Two toothed belts drive a robot's wrist. This part surrounds them between a greased gear cover in front and a motor plate behind. Datum: the front joint face and main shaft axis; x across, y up, in mm.

- The rear joint is at 22. Both neighbours share an outline of 201 × 168.
- Six M6 screws pass through at (±32, −62), (104, −2), (72, 76), (−30, 62) and (−66, 20). 6 mm dowels stand at (±64, −50) in both joints.
- Belts are 9 wide, from 6.5 and from 19. The second reaches 6 into a hollow in the motor plate. They run from 81 mm pulleys on the main axis to small pulleys at (±49, −28.3).
- Through the front pass a 17 mm shaft on the axis, an 18 mm hub at (61.9, 25.7) and, with its motor, a 16 mm pinion at (24, 51). A sealed bearing in the gear cover keeps grease from the shaft's hole.
- Grease must stay off the belts. Fitters must see each belt and check its tension without removing the motors.
- Nothing may stand out beyond the neighbours. 1,200 a year.

A tray does both jobs: its floor shuts off the gears and its walls surround the belts. Every hollow opens to the rear, so it comes out of a permanent mould without loose cores. At 1,200 a year that mould pays, and A356 keeps weight at the elbow low.

The floor is 4 mm thick after facing. Its holes are 20 mm for the shaft and the hub. A well of 18 mm lets the 16 mm pinion through when its motor is fitted or removed. The hub too has a well of its own. Walls part both wells from the belt room, so grease that passes the hub or the pinion stays off the belts.

The belt room runs out through the wall on both sides. These windows let a fitter guide a belt onto its pulley and measure its tension. Of the rear belt, only the front 3 mm lie in the window. Each has two M3 threads for a cover.

Above the floor the outer wall steps in by 4 mm. A 2 mm cover and its screw heads then stay inside the neighbours' outline. Round bosses keep metal about the six long screws where the wall steps back.

The part in CadQuery (millimetres):

```python
"""Belt housing. z runs to the rear; the front joint face is at z = 18, the rear one at z = 40."""

import math
import cadquery as cq


def polar(radius, angle, centre=(0, 0)):
    return (centre[0] + radius * math.cos(math.radians(angle)), centre[1] + radius * math.sin(math.radians(angle)))


def heading(a, b):
    return math.degrees(math.atan2(b[1] - a[1], b[0] - a[0]))


def apart(a, b):
    """The centre distance of two spur gears."""
    return a[0] * (a[1] + b[1]) / 2


def between(a, to_a, b, to_b, side):
    """The point at the given distances from a and b, left (1) or right (-1) of the line from a to b."""
    span = math.dist(a, b)
    return polar(to_a, heading(a, b) + side * math.degrees(math.acos((to_a**2 + span**2 - to_b**2) / (2 * to_a * span))), a)


def draft(height):
    return abs(height) * math.tan(math.radians(DRAFT))


PITCH = {3: 0.5}
TAP_DRILL = {3: 2.5}
DRAFT = 1.5
LEAD_IN = 0.4
ROLL_GEAR = (1, 121)  # module, teeth
ROLL_PINION = (1, 13)
ROLL_WHEEL = (0.8, 96)
SMALL_PINION = (0.8, 18)
ROLL_MOTOR, BEND_MOTOR, TURN_MOTOR = (24, 51), (-49, -28.3), (49, -28.3)
IDLER = between((0, 0), apart(ROLL_GEAR, ROLL_PINION), ROLL_MOTOR, apart(ROLL_WHEEL, SMALL_PINION), -1)
DRIVE_OUTLINE = [(-74, -54, 12), (0, 0, 76), (74, -54, 12), (103, -1, 12), (*IDLER, 53), (72, 75, 12), (50, 78, 12), (-2, 80, 12), (0, 0, 76), (-74, -1, 12)]
IDLER_WELL = [(*IDLER, 15), (94, 24, 9), (68, 56, 9)]
BELT_WAY = [(-100, BEND_MOTOR[1], 15), (120, TURN_MOTOR[1], 15), (61, -7.3, -6), (0, 0, 43), (-61, -7.3, -6)]
DRIVE_BOLTS, DRIVE_DOWELS = [(-32, -62), (32, -62), (104, -2), (72, 76), (-30, 62), (-66, 20)], [(-64, -50), (64, -50)]
COVER_PLATE = 18
COVER_BAND = 22
COVER_H = 40
BAND_STEP = 4


def drive_flank(k, inset, z):
    """The drafted flat side that follows corner k of the drive's outline, at its middle; its y runs to the rear."""
    a, b = DRIVE_OUTLINE[k], DRIVE_OUTLINE[(k + 1) % len(DRIVE_OUTLINE)]
    along = heading(a, b)
    origin = polar(a[2] - inset, along - 90, ((a[0] + b[0]) / 2, (a[1] + b[1]) / 2))
    normal = polar(math.cos(math.radians(DRAFT)), along - 90)
    return cq.Plane(origin=(*origin, z), xDir=(*polar(1, along), 0), normal=(*normal, math.sin(math.radians(DRAFT))))


BELT_WINDOWS = [drive_flank(k, BAND_STEP + draft((COVER_H - COVER_BAND) / 2), (COVER_BAND + COVER_H) / 2) for k in (2, 9)]
WINDOW_SCREWS = [(-22.5, 0), (22.5, 0)]


def outline(discs, z, inset=0.0):
    """A closed line drawn anticlockwise round discs (x, y, radius); a negative radius is a hollow corner."""
    discs = [(x, y, r - inset) for x, y, r in discs]
    pairs = list(zip(discs, discs[1:] + discs[:1]))
    normals = [heading(a, b) - math.degrees(math.acos((a[2] - b[2]) / math.dist(a[:2], b[:2]))) for a, b in pairs]
    line = cq.Workplane("XY", origin=(0, 0, z)).moveTo(*polar(discs[0][2], normals[-1], discs[0]))
    for k, (a, b) in enumerate(pairs):
        sweep_angle = (normals[k] - normals[k - 1]) % 360 - 360 * (a[2] < 0)
        line = line.threePointArc(polar(a[2], normals[k - 1] + sweep_angle / 2, a), polar(a[2], normals[k], a))
        line = line.lineTo(*polar(b[2], normals[k], b))
    return line.close().val()


def drafted(discs, root, tip, inset=0.0):
    """A body that narrows by the draft from root to tip."""
    wires = [outline(discs, root, inset), outline(discs, tip, inset + draft(tip - root))]
    return cq.Workplane(obj=cq.Solid.makeLoft(wires, True))


def spun(points):
    """A body of revolution about z, from points (radius, z)."""
    return cq.Workplane("XZ").polyline(points).close().revolve(360, (0, 0, 0), (0, 1, 0)).val()


def bosses(points, d, root, tip):
    """Drafted round bosses, d across at the tip."""
    boss = cq.Solid.makeCone(d / 2 + draft(tip - root), d / 2, tip - root)
    return cq.Workplane("XY", origin=(0, 0, root)).pushPoints(points).eachpoint(lambda loc: boss.moved(loc), True)


def reamer(d, depth):
    r, point = d / 2, math.tan(math.radians(20))
    return spun([(0, 0), (r + LEAD_IN, 0), (r, -LEAD_IN), (r, -depth), (r - 0.1, -depth), (r - 0.1, -depth - 1), (0, -depth - 1 - (r - 0.1) * point)])


def tap(d, depth):
    core, point = TAP_DRILL[d] / 2, math.tan(math.radians(20))
    pilot_depth = depth + 3 * PITCH[d]
    return spun([(0, 0), (d / 2, 0), (d / 2, -depth), (core, -depth), (core, -pilot_depth), (0, -pilot_depth - core * point)])


def belt_housing_casting():
    return (
        drafted(DRIVE_OUTLINE, COVER_PLATE - 2, COVER_BAND).faces(">Z").edges().fillet(2)
        .union(drafted(DRIVE_OUTLINE, COVER_BAND, COVER_H + 2, BAND_STEP))
        .union(bosses(DRIVE_BOLTS, 11, COVER_BAND - 3, COVER_H + 2))
        .cut(drafted(BELT_WAY, COVER_H + 2, COVER_BAND).faces("<Z").edges().fillet(1.5))
        .cut(drafted(IDLER_WELL, COVER_H + 2, COVER_BAND).faces("<Z").edges().fillet(1.5))
    )


front = cq.Workplane("XY", origin=(0, 0, COVER_PLATE))
rear = cq.Workplane("XY", origin=(0, 0, COVER_H))
front_reamer = reamer(6, 10).mirror("XY")
rear_reamer = reamer(6, 10.5)
window_tap = tap(3, 7)

# Both joint faces are milled, then bored and reamed
housing = (
    belt_housing_casting()
    .intersect(front.rect(900, 900).extrude(COVER_H - COVER_PLATE))
    .copyWorkplane(rear)
    .pushPoints(DRIVE_BOLTS).hole(6.6)
    .pushPoints([(0, 0), IDLER]).hole(20)
    .pushPoints([ROLL_MOTOR]).hole(18)
    .pushPoints(DRIVE_DOWELS).cutEach(lambda loc: rear_reamer.moved(loc), True)
    .copyWorkplane(front)
    .pushPoints(DRIVE_DOWELS).cutEach(lambda loc: front_reamer.moved(loc), True)
)

for window in BELT_WINDOWS:
    housing = (
        housing.copyWorkplane(cq.Workplane(window))
        .pushPoints(WINDOW_SCREWS).cutEach(lambda loc: window_tap.moved(loc), True)
    )

result = housing
```
